- Outer panel below the windows in the side walls of a laser cell. It stops scattered laser light; the controller keeps the direct beam away.
- The frame opening is 852 mm wide and 1,080 mm high, between welded 60 mm tubes. In the bay next to each door, the upright on the door's side is instead an open post folded from 3 mm sheet, which meets the panel only with its 3 mm edge.
- From the opening's centre, M5 threads sit at -336, 0 and 336 mm across, and 553 mm above and below, on the tubes' inner faces.
- A second, inner panel lies against it and shares the same screws.
- The window's lower edge starts 575 mm above the centre.
- Welding scatters the threads by a fraction of a millimetre.
- It must be removable only from inside.
- 100 a year, four per cell.

Light must not find a straight gap, so the sheet overlaps the frame on every side: 20 mm at the uprights and 25 mm above and below. That makes it 892 x 1,130 mm, and its top edge ends 10 mm short of the window. At a folded post only 3 mm of the 20 lie on metal; the rest reaches over the post's open side, and still hides the joint from a straight ray.

The inner panel shares the work, so flat 1.5 mm DC01 is enough, without folds or stiffeners. It is laser-cut in one pass and powder-coated. The six holes are 6.5 mm for M5 screws, which takes up 0.75 mm of weld scatter each way; with tighter holes, some panels would need filing.

It goes on from inside the cell against the tubes' inner faces, so no screw head can be reached from outside.

The part in OpenSCAD (millimetres):

```openscad
// Side lower skin.

$fn = 96;

CLEAR_5 = 5.5;  // ISO 273, medium

function spread(length, count) = [for (k = [0 : count - 1]) length * (k / (count - 1) - 0.5)];

TUBE = 60;
LOWER_H = 1080;
SIDE_BAY = 852;
SKIN_T = 1.5;
SIDE_LAP = 20;
SCREW_ROW = 17;
SCREW_MARGIN = 12;
SCREW_END = 90;

width = SIDE_BAY + 2 * SIDE_LAP;
span = LOWER_H + TUBE - 2 * SCREW_ROW;  // between its two rows of screws
xs = spread(SIDE_BAY - 2 * SCREW_END, 3);

thickness = SKIN_T;
hole = CLEAR_5 + 1;
corner = 2;
eps = 0.1;

module sheet_outline() {
    offset(r = corner)
        square([width - 2 * corner, span + 2 * SCREW_MARGIN - 2 * corner], center = true);
}

module panel_screws() {
    for (x = xs, y = spread(span, 2))
        translate([x, y, -eps])
            cylinder(d = hole, h = thickness + 2 * eps);
}

difference() {
    linear_extrude(height = thickness)
        sheet_outline();
    panel_screws();
}
```
